- Locks a rod bearing into the wall of a foosball table from outside, and covers the hole.
- Wall: MDF, nominally 38 mm, but board thickness varies by some tenths. The hole is 24 mm.
- The bearing's sleeve comes through at 21 mm diameter. It ends in two springy hooks with barbs 22.5 mm across. Their catching faces lie 3.5 mm beyond a nominal wall, and their tips 6 mm beyond.
- The wall's top edge is 39 mm above the axis.
- Load: only the rod's drag on the bearing, under 10 N. Blows go into the wall on the other side.
- Players' hands pass close by, so nothing may catch them.
- Pressed on once, at the factory; 48,000 a year.

Because the board varies, a rigid ring would either rattle or refuse to snap. This one touches the wall only on a rim 3 mm wide, at its 52 mm outside diameter. From there a 1 mm web runs in to the middle and bends like a disc spring as the hooks pull it down. Ledge and catching faces both lie 3.5 mm from a nominal wall, so with the rim's foot at z = 0 the hooks wouldn't pull there at all, and on a board 0.3 mm thin the ring would have 0.3 mm of play and rattle. The foot therefore reaches 0.4 mm further down, to z = -0.4; the web is then bent 0.4 mm on a nominal board and still 0.1 mm on that thin one.

The 21.3 mm bore passes the sleeve, and the barbs catch on a ledge 3.5 mm above the wall. A recess round them brings their tips flush with the middle of the face, 6 mm above a nominal wall. The rim stands 0.4 mm higher there, and its outer edge is rounded 2 mm, so hands meet nothing sharp. A short spigot, 23.7 mm across and 5 mm long, centres the ring in the hole.

It is moulded in PA6 with a straight pull and no slides. The web is thin for the hooks' sake. At 2.5 mm, stiffened by the spigot, it would take roughly 1,000 N per mm in dry PA6, so some 700 N on a board 0.3 mm thick, which bends it 0.7 mm. The two barbs, each 7 mm wide and 0.6 mm over the ledge, bear on 8.4 mm² in all; that would be 83 MPa, and dry PA6 yields at about 80. At 1 mm, held at its edges by spigot and rim, the web takes roughly 300 N per mm: some 30 N on the thin board, three times the rod's drag, 120 N on a nominal one, and 210 N, or 25 MPa on the barbs, on the thick one.

Flexing the hooks takes an estimated 115 N, and the web's pull comes on top: up to some 235 N on a nominal board and 325 N on the thick one. So the ring needs a lever press, whose punch bears on the face close round the hooks, not on the rim; this is to be tested. The press must be chosen for that force, and the test must be made on the thickest boards too. It must also show that the two hooks hold against the web's pull; if they yield or slip off, the web must be made thinner still. Moisture and creep weaken the pull in time, so moist rings must be tried on the thinnest boards as well, for rattle.

CAD program (OpenSCAD, mm):

```openscad
// Bearing ring, drawn unbent. z = 0 is a nominal wall's outer face once the ring is snapped on:
// the hooks then bend the web until the rim's foot lies there too; the spigot centres it in the hole.

$fn = 96;

FLANGE_D = 52;
RING_T = 6;
BEARING_HOLE = 24;
RING_BORE = 21.3;
RING_SPIGOT = 5;
BARB = 0.6;
BARB_L = 2.5;
WEB_T = 1;  // thin, so that its pull doesn't overload the hooks
RIM_REACH = 0.4;  // of the rim's foot below z = 0; keeps the web bent on a thin board too

bore = RING_BORE / 2;
spigot = BEARING_HOLE / 2 - 0.15;
rim = FLANGE_D / 2;
ledge = RING_T - BARB_L;

fillet_r = 2;
lean = atan(0.15 / (RING_T + RIM_REACH));  // of the rim's outer face
fillet_x = rim - 0.15 - fillet_r * (1 - sin(lean)) / cos(lean);
fillet_steps = 24;

// from the rim's outer face up to its top
rim_fillet = [
    for (i = [0 : fillet_steps])
        let (a = lean + (90 - lean) * i / fillet_steps)
        [fillet_x + fillet_r * cos(a), RING_T - fillet_r + fillet_r * sin(a)]
];

rotate_extrude()
    polygon(concat(
        [
            [bore, ledge],
            [bore + 0.1, -RING_SPIGOT],
            [spigot - 0.1, -RING_SPIGOT],
            [spigot, 1],
            [spigot + 2, RING_T - WEB_T],
            [rim - 3.3, RING_T - WEB_T],
            [rim - 3, -RIM_REACH],
            [rim, -RIM_REACH]
        ],
        rim_fillet,
        [
            [bore + BARB + 0.3, RING_T],
            [bore + BARB + 0.2, ledge]
        ]
    ));
```
